Four slender supports hold each plastic end cap of a robot joint down on its sealing ring, reaching past the motor and circuit board to a ledge deep in the housing. The underside of the cap's screw seat, which rests on the support, lies 100 mm above the ledge; both the ledge and the M3 cap screw are on the support's own axis, and the ledge has an M3 thread there. Only a band 8 mm wide is free around that axis. A cap screw pulls with about 500 N, and the support must stay put when the cap is taken off for service. The yearly need is 4,000.

This is a long spacer in tension. Hexagon bar, 5 mm across flats, needs no turning on its outside and gives a spanner its grip. Across the corners it measures 5.8 mm, so about 1 mm stays free on each side of the 8 mm band.

In 6061 it weighs about 6 g; steel would weigh three times that. The weakest section is the hexagon round the thread: 21.7 − 7.1 = 14.6 mm², so 500 N gives 34 MPa. The stud's end bears more: tightened to 0.8 N m, it is pressed on the ledge with about 1,330 N, which gives 91 MPa, still well under the 240 MPa at which 6061-T6 yields.

Both ends have the same M3 thread, 7 mm deep, so the post cannot go in the wrong way round. A steel stud, locked into one end, joins it to the ledge. The post is tightened harder than the cap screw, 0.8 against 0.3 N m, and so stays in place when the cap comes off.

The length is the full 100 mm between ledge and cap seat, faced square at both ends.

The model, in OpenSCAD:

```openscad
// Cap post 100.

$fn = 96;

PITCH = 0.5;  // coarse, M3
HEX = 5;
STUD = 6;
THREAD = 3;
LENGTH = 100;
eps = 0.01;

// A tapped hole down from z = 0. d is the thread's diameter, depth its full length.
module tapped_hole(d, depth) {
    drill = d - PITCH;
    drilled = depth + 3 * PITCH;
    rotate_extrude()
        polygon([
            [0, eps],
            [d / 2, eps],
            [d / 2, -depth],
            [drill / 2, -depth],
            [drill / 2, -drilled],
            [0, -drilled - 0.3 * drill]
        ]);
}

module post_holes(length) {
    // cap screw
    translate([0, 0, length])
        tapped_hole(THREAD, STUD + 1);
    // stud
    rotate([180, 0, 0])
        tapped_hole(THREAD, STUD + 1);
}

// alike at both ends; it stands on a steel stud
module make_post(length) {
    difference() {
        linear_extrude(height = length)
            circle(r = HEX / 2 / cos(30), $fn = 6);
        post_holes(length);
    }
}

make_post(LENGTH);
```
